- Closes the far end of a robot's linear slide behind a sink, and holds up the end of the slide's cover.
- Datum: the drive screw's axis, seen from the end.
- It lies against a bearing block 56 wide, from 17 below to 27 above the axis. The block has four M3 threads on a 30 mm circle, at 45°.
- The bed's end is flush with the block: 120 wide, underside 25 below the axis.
- Side walls: inner faces at ±60, tops 8 above the axis. One of them runs on past this end.
- Cover: underside 27 above the axis, legs' inner faces at ±70.25, inside bend radius 1.5.
- Load: 100 N from a hand leaning on the cover's edge.
- Splashed with water. Two a year.

The plate has to fit between the walls low down, yet carry the cover right across. That makes it a T. Up to the walls' tops it is 119.4 wide, 0.3 clear of each. From 0.5 above them it widens to 139.9, again 0.3 clear of the cover's legs. Its top edge is at 27, where the cover rests, and 2 mm corners clear the cover's bend.

It is flat 5052 aluminium, 1 mm thick and laser cut, so the outline costs nothing extra. With 100 N at the cover's edge, the ear reaches 10 mm past the narrow part and is 18.5 high: 1,000/(18.5²/6) = 18 MPa. Four 3.4 mm holes use the block's own threads. The lower edge stops 0.5 above the bed's underside, so it never stands on the shelf.

The part in build123d (millimetres):

```python
"""End plate."""

import math
from build123d import *

CLEAR = {2: 2.4, 2.5: 2.9, 3: 3.4, 4: 4.5, 5: 5.5, 6: 6.6, 8: 9}  # ISO 273
BED_WIDTH = 120
RAIL_Z = 8
SCREW_Z = 25
CAP_PCD = 30
END_BLOCK = (56, 44, 16)
GROOVE_Y = (68, 74)
COVER_T = 1.5
GUARD_T = 1
GUARD_TOP = 33
COVER_Z = RAIL_Z + END_BLOCK[1]
COVER_HALF = (sum(GROOVE_Y) + COVER_T) / 2
CUT = Mode.SUBTRACT
UP = (Align.CENTER, Align.CENTER, Align.MIN)


def polar(r, angle, centre=(0, 0)):
    return centre[0] + r * math.cos(math.radians(angle)), centre[1] + r * math.sin(math.radians(angle))


def ring(pcd, count, start=0, centre=(0, 0)):
    return [polar(pcd / 2, start + 360 * k / count, centre) for k in range(count)]


def outline(circles, grow=0):
    """The face inside a string drawn counterclockwise round circles (x, y, r); a negative r is a hollow corner."""
    circles = [(Vector(x, y), r + grow) for x, y, r in circles]
    runs = []
    for (a, ra), (b, rb) in zip(circles, circles[1:] + circles[:1]):
        out = Vector(*polar(1, math.degrees(math.atan2((b - a).Y, (b - a).X) - math.acos((ra - rb) / (b - a).length))))
        runs.append((a + out * ra, b + out * rb))
    edges = []
    for (p, q), (r, _) in zip(runs, runs[1:] + runs[:1]):
        edges.append(Edge.make_line(p, q))
        if (r - q).length > 1e-6:
            edges.append(Edge.make_tangent_arc(q, q - p, r))
    return Face(Wire(edges))


def oblong(x0, x1, y0, y1, r=0):
    return outline([(x0 + r, y0 + r, r), (x1 - r, y0 + r, r), (x1 - r, y1 - r, r), (x0 + r, y1 - r, r)])


def pad(face, z0, z1, mode=Mode.ADD, at=Pos()):
    extrude(at * Pos(0, 0, z0) * face, amount=z1 - z0, dir=Plane(at).z_dir, mode=mode)


def disc(d, z0, z1, points=((0, 0),), mode=Mode.ADD, at=Pos()):
    with Locations(*[at * Pos(x, y, min(z0, z1)) for x, y in points]):
        Cylinder(d / 2, abs(z1 - z0), align=UP, mode=mode)


def holes(d, z0, z1, points=((0, 0),), at=Pos()):
    disc(d, z0, z1, points, CUT, at)


CAP_SCREWS = ring(CAP_PCD, 4, 45)
BLOCK_TOP = COVER_Z - SCREW_Z

half = COVER_HALF - COVER_T - 0.3
with BuildPart() as plate:
    pad(oblong(0.3 - BED_WIDTH / 2, BED_WIDTH / 2 - 0.3, 0.5 - SCREW_Z, BLOCK_TOP, 2), 0, GUARD_T)
    pad(oblong(-half, half, GUARD_TOP + 0.5 - SCREW_Z, BLOCK_TOP, 2), 0, GUARD_T)
    holes(CLEAR[3], 0, GUARD_T, CAP_SCREWS)

result = plate.part
```
